Background: a bar across a pressure cooker holds the lid down, pushed up in the middle and caught at both ends. Heights are from the pot's rim, distances from its axis.

- Two opposite hooks: undersides at height 43 at distance 159, rising outward at 5°. They begin at 149; the uprights stand at 165. Each has 56 mm of width for the bar, at least 22 to either side of the centre line.
- Push: 6.6 kN from a 30 mm washer at height 87.6, round a 15.8 mm post.
- The bar drops 12.25 mm to open. It must then clear a disc of radius 52 with its top at 32.4, and the lid's edge, 11 high at 135.
- Two guide arms, 35 wide, stand 33.5 either side of the axis up to height 66.4. The bar slides on them and turns with them.
- Steam, washing; light; 30,000 a year.

Strength for little weight suggests a channel pressed from sheet, open downward so that the guide's arms stand inside it. I use S355 steel, 3.42 mm thick, polished and chromed against steam.

It is 318 mm long and 43 wide, with 36.2 inside for the arms. Its top arches down to the hooks. In the middle it is 42 mm deep, and there 3,300 × 159 = 525 N·m gives about 210 MPa. Just inside the end lands it is only 11 mm deep and sees about 270, against a yield of 355.

The tips rise outward at 8°, steeper than the hooks, so they bear at their outer ends, close to the uprights. This keeps the hooks' lever short.

The weak spot is the edge of the 16.2 mm centre hole. It lies in the stretched top face and reaches nearly 500 MPa elastically, so it yields slightly the first time the full load comes. More gauge would cure it, at the price of weight.

CAD program (CadQuery, mm):

```python
"""Crossbar. An arched channel whose ends turn up under the hooks; origin on top."""

from math import radians, tan
import cadquery as cq

RIM = 174  # height of the sealing rim
EAR_Z = RIM + 43
BAR_X, BAR_W, BAR_T, BAR_FILLET = 159, 43, 3.42, 2.8
BAR_TOP, BAR_DEPTH, BAR_END_DEPTH = 91, 42, 17
BAR_KNEE, BAR_ARCH, BAR_LAND, BAR_KICK = 78, 185, 144, 6  # the arch, and its bend into the end lands
BAR_HOLE, BAR_TIP_SLOPE = 16.2, 8  # steeper than the hooks: the tips bear, close to the uprights


def shifted(corners, by):
    """The other skin of a sheet: the same run of corners, moved to its left."""
    points = [cq.Vector(*corner) for corner in corners]
    ways = [(b - a).normalized() for a, b in zip(points, points[1:])]
    skin = []
    for point, a, b in zip(points, ways[:1] + ways, ways + ways[-1:]):
        point = point + cq.Vector(-a.y - b.y, a.x + b.x) * (by / (1 + a.dot(b)))
        skin.append((point.x, point.y))
    return skin


def bar_form(by, depth=BAR_DEPTH + 35):
    """All that lies inside the channel, grown by a thickness."""
    end = BAR_X + 10
    land, tip = (EAR_Z - RIM - BAR_TOP + (x - BAR_X) * tan(radians(BAR_TIP_SLOPE)) for x in (BAR_LAND, end))
    arch = [(-end, tip), (-BAR_LAND, land), (-BAR_KNEE, 0), (BAR_KNEE, 0), (BAR_LAND, land), (end, tip)]
    rise = by - BAR_T
    half = BAR_W / 2 - BAR_T + by
    return (
        cq.Workplane("XZ", origin=(0, half, 0))
        .polyline(shifted(arch, rise) + [(end, -depth), (-end, -depth)])
        .close()
        .extrude(2 * half)
        # the bends into the lands, then the knees of the arch
        .edges("|Y")
        .filter(lambda e: BAR_KNEE + 1 < abs(e.Center().x) < BAR_X)
        .fillet(BAR_KICK - rise)
        .edges("|Y")
        .edges(">Z")
        .fillet(BAR_ARCH + rise)
        # the long edges of the channel
        .faces("|Y")
        .edges()
        .filter(lambda e: abs(e.Center().x) < end - 1 and e.Center().z > 1 - depth)
        .fillet(BAR_FILLET + by)
    )


low = EAR_Z - RIM - BAR_TOP - BAR_END_DEPTH
bar = (
    cq.Workplane("XZ", origin=(0, BAR_W, 0))
    .moveTo(-BAR_X, low)
    .threePointArc((0, -BAR_DEPTH), (BAR_X, low))
    .lineTo(BAR_X, 1)
    .lineTo(-BAR_X, 1)
    .close()
    .extrude(2 * BAR_W)
    .edges("|Y")
    .edges("<Z")
    .fillet(5)
    .intersect(bar_form(BAR_T))
    .cut(bar_form(0))
    .cut(cq.Workplane("XY").circle(BAR_HOLE / 2).extrude(-2 * BAR_T))
)

result = bar
```
